Two places on an industrial-style lamp are locked by hand, and both use this knob, so 6,000 are needed a year. It should look like a handwheel from old pipework. The datum is its bearing face, square to its axis.

- It drives an M6 × 16 hexagon screw, 10 mm across flats with a 4 mm head, whose tip stands 10 mm behind the face. The two must never work loose from each other.
- **Place one:** the face presses a washer, 14 mm outside, 8.2 mm bore and 1 mm thick. Behind that is a 3 mm steel leg with an 8.3 mm hole, which must turn on a plain round surface and not on thread. The screw's nut starts 4.1 mm behind the face.
- **Place two:** the face stays 1.5 mm clear of a boss, which has a recess 8.5 mm across and 2.5 mm deep.
- Fingers apply 0.6 N m.
- Nothing beyond 28 mm from the axis.

Spokes, a scalloped rim and a locked-in screw at 6,000 a year point to zinc die casting, with the screw laid in the die. The metal closes round the hexagon head, which carries the torque. The hub is 15 mm across there, leaving about 1.7 mm over the corners.

Behind the face the hub continues as a journal, 8 mm across and 3.2 mm long. The steel leg turns on this, and it stops 0.9 mm short of the nut. It also enters the boss's recess without touching. The face itself is 11 mm across.

The wheel is 48 mm across, so 0.6 N m takes only 12.5 N from each of two fingers. Eight spokes drop from a raised ring on the hub to lobes on the rim, and the rim dips between them for grip.

The spokes' sides have 4 degrees of draft at the hub, running out to none at the rim's plane. Midway out they still average about 2 degrees, enough for zinc to leave the die. The windows are open along the die's pull. Each lobe ends in a small flat, and one of these takes the gate. The casting is tumbled, then painted.

The part in CadQuery (millimetres):

```python
"""Valve wheel. It is cast round the hexagon head of its screw, which carries the torque."""

import math

import cadquery as cq

SCREW_D, SCREW_L, SCREW_AF, SCREW_HEAD = 6, 16, 10, 4  # ISO 4017 M6x16
JOURNAL_D, JOURNAL_L = 8, 3.2  # behind the bearing face; the steel leg turns on it
WHEEL_D, WHEEL_H, SPOKES, SPOKE_W, SPOKE_DRAFT, SPOKE_ROUND, SPOKE_CENTRE, SPOKE_ROOT = 48, 16, 8, 5.4, 4, 1.7, 12.5, 16.2
RIM_PLANE, RIM_D, RIM_WAIST, LOBE_D, LOBE_R = 5, 3.6, 18.6, 6.4, 21.3
HUB_D, HUB_NECK, HUB_HEAD_D, RING_D, RING_Z, RING_H, DISH_D, DISH_Z, HUB_DRAFT = 11, 2, 15, 26, 10, 15, 18.5, 12, 0.3
SCREW_SUNK = 6  # from the bearing face to the underside of the screw's head


def round_corner(sketch, point, radius):
    return sketch.reset().vertices(cq.NearestToPointSelector((*point, 0))).fillet(radius)


def make_spoke():
    """A rib with a round back and drafted sides, from the hub's ring down to a lobe of the rim."""
    inner = DISH_D / 2 + 1.5
    height = WHEEL_H - RIM_PLANE
    root = SPOKE_W / 2
    tip = root - height * math.tan(math.radians(SPOKE_DRAFT))
    section = (
        cq.Sketch()
        .polygon([(0, -root), (height, -tip), (height, tip), (0, root), (0, -root)])
        .vertices(">X")
        .fillet(SPOKE_ROUND)
    )
    side = (
        cq.Workplane("XZ")
        .polyline([(SPOKE_ROOT, RIM_PLANE), (WHEEL_D, RIM_PLANE), (WHEEL_D, WHEEL_H + 1), (inner + 1, WHEEL_H + 1),
                   (inner - 1, DISH_Z), (RING_D / 2 - 1, RING_Z + 0.5)])
        .close()
        .extrude(SPOKE_W, both=True)
    )
    lobe = cq.Workplane(cq.Plane((LOBE_R, 0, RIM_PLANE), (-1, 0, 0), (0, 0, 1))).sphere(LOBE_D / 2)
    gate = cq.Workplane("YZ", origin=(WHEEL_D / 2, 0, 0)).rect(WHEEL_D, WHEEL_D).extrude(LOBE_D)
    return (
        cq.Workplane("XY", origin=(SPOKE_CENTRE, 0, RIM_PLANE))
        .placeSketch(section)
        .revolve(110, (0, 0, 0), (0, -1, 0))
        .intersect(side)
        .union(lobe)
        .cut(gate)  # a small flat takes the gate
    )


def make_wheel_screw():
    return (
        cq.Workplane("XY")
        .polygon(6, SCREW_AF / math.cos(math.pi / 6))
        .extrude(SCREW_HEAD)
        .union(cq.Workplane("XY").circle(SCREW_D / 2).extrude(-SCREW_L))
        .faces("<Z")
        .chamfer(0.6)
    )


pitch = math.radians(360 / SPOKES)
arc = (
    cq.Workplane("XY", origin=(0, 0, RIM_PLANE))
    .moveTo(LOBE_R, 0)
    .threePointArc(
        (RIM_WAIST * math.cos(pitch / 2), RIM_WAIST * math.sin(pitch / 2)),
        (LOBE_R * math.cos(pitch), LOBE_R * math.sin(pitch)),
    )
)
scallop = (
    cq.Workplane(cq.Plane(arc.val().startPoint(), normal=arc.val().tangentAt(0)))
    .circle(RIM_D / 2)
    .sweep(arc)
)
spoke, screw = make_spoke(), make_wheel_screw()

hub = (
    cq.Sketch()
    .polygon([(0, -JOURNAL_L), (JOURNAL_D / 2 - 0.1, -JOURNAL_L), (JOURNAL_D / 2, 0), (HUB_D / 2, 0), (HUB_D / 2 + HUB_DRAFT, HUB_NECK),
              (HUB_HEAD_D / 2, SCREW_SUNK), (HUB_HEAD_D / 2 + HUB_DRAFT, RING_Z - 1), (RING_D / 2, RING_Z),
              (RING_D / 2 - HUB_DRAFT, RING_H), (DISH_D / 2 + HUB_DRAFT, RING_H), (DISH_D / 2, DISH_Z), (0, DISH_Z),
              (0, -JOURNAL_L)])
    .vertices(">Y")
    .fillet(1.2)
)
hub = round_corner(hub, (HUB_HEAD_D / 2, RING_Z - 1), 1)
hub = round_corner(hub, (DISH_D / 2, DISH_Z), 0.5)

places = cq.Workplane("XY").polarArray(0, 0, 360, SPOKES)
rim = places.eachpoint(spoke).add(places.eachpoint(scallop))

wheel = (
    cq.Workplane("XZ")
    .placeSketch(hub)
    .revolve(360, (0, 0, 0), (0, 1, 0))
    .union(rim)
    .cut(screw.translate((0, 0, SCREW_SUNK)))
)

result = wheel
```
